Two magnetic encoders sit within a few millimetres of each other at the back of an actuator, and this part carries the motor's ring magnet (16 x 12 x 1.5 mm) without letting its field disturb the other one. Taking the rear face of the rotor's ball bearing as datum, the rotor's 8 mm end stands out 2 mm; a fixed plate with a 10.8 hole reaches to 0.6; the magnet belongs at 1.5 to 3; a circuit board with a 13 mm hole starts at 3.5; and a second board lies at 7.3. Inside, on the axis, the output's magnet holder, 7 across, and its 3 mm square sensor fill 2.6 to 7.3. It spins at 6,000 rpm in clean, dry air, and 800 are made a year.

Screening calls for soft magnetic steel, so the hub is a tube that holds the ring outside and surrounds the output's magnet and sensor inside. Free-cutting 11SMnPb30 is turned from bar, parted off, faced and plated against rust.

The bore is 8.04 for bonding to the shaft, and it clears the 7 mm holder by 0.5 mm. The outside is 11.96, which gives a 1.96 mm wall and passes the board's hole with 0.5 mm to spare. At 7 mm long it stops 0.3 short of the second board.

The front 1 mm is turned down to 9.4, to pass the plate's hole and touch only the bearing's inner ring. A flange 0.5 thick sets the magnet's place. It is only 13 across, because steel over the magnet's whole face would short its field.

The model, in OpenSCAD:

```openscad
// Motor magnet hub. A tube of soft steel. It reaches back over the output's magnet and sensor, and keeps the fields of the two encoders apart.

$fn = 96;

LEAD_IN = 0.3;
EDGE = 0.2;
BOND = 0.04;
STATOR_L = 6;
STATOR_AT = 29.6;
JOURNAL_D = 8;
BEARING_L = 3.5;
SHOULDER_D = 9.2;
SHOULDER_L = 0.3;
COLLAR_L = 0.4;
MAGNET_L = 1.5;
TRACK_BORE = 12;
TRACK_GAP = 0.5;
HUB_SLEEVE_L = 1;
HUB_FLANGE_L = 0.5;
SCREEN_GAP = 0.3;
HUB_FLANGE_D = 13;  // only a stop for the ring magnet: steel across its whole face would short its field
ENCODER_T = 0.8;
BOARD_GAP = 3;
REAR_BEARING_AT = STATOR_AT + STATOR_L + COLLAR_L + SHOULDER_L;
HUB_AT = REAR_BEARING_AT + BEARING_L;
TRACK_AT = HUB_AT + HUB_SLEEVE_L + HUB_FLANGE_L;
ENCODER_AT = TRACK_AT + MAGNET_L + TRACK_GAP;
DRIVE_AT = ENCODER_AT + ENCODER_T + BOARD_GAP;
HUB_L = DRIVE_AT - SCREEN_GAP - HUB_AT;

// Half section of a turned shape, from [diameter, z] corners.
module section(points) {
    polygon([for (p = points) [p[0] / 2, p[1]]]);
}

seat = TRACK_BORE - BOND;
back = HUB_SLEEVE_L + HUB_FLANGE_L;
bore = JOURNAL_D + BOND;

module hub() {
    rotate_extrude()
        section([
            [bore + 2 * EDGE, 0],
            [SHOULDER_D + EDGE, 0],
            [SHOULDER_D + EDGE, HUB_SLEEVE_L],
            [HUB_FLANGE_D, HUB_SLEEVE_L],
            [HUB_FLANGE_D, back],
            [seat, back],
            [seat, HUB_L - LEAD_IN],
            [seat - 2 * LEAD_IN, HUB_L],
            [bore, HUB_L],
            [bore, EDGE]
        ]);
}

hub();
```
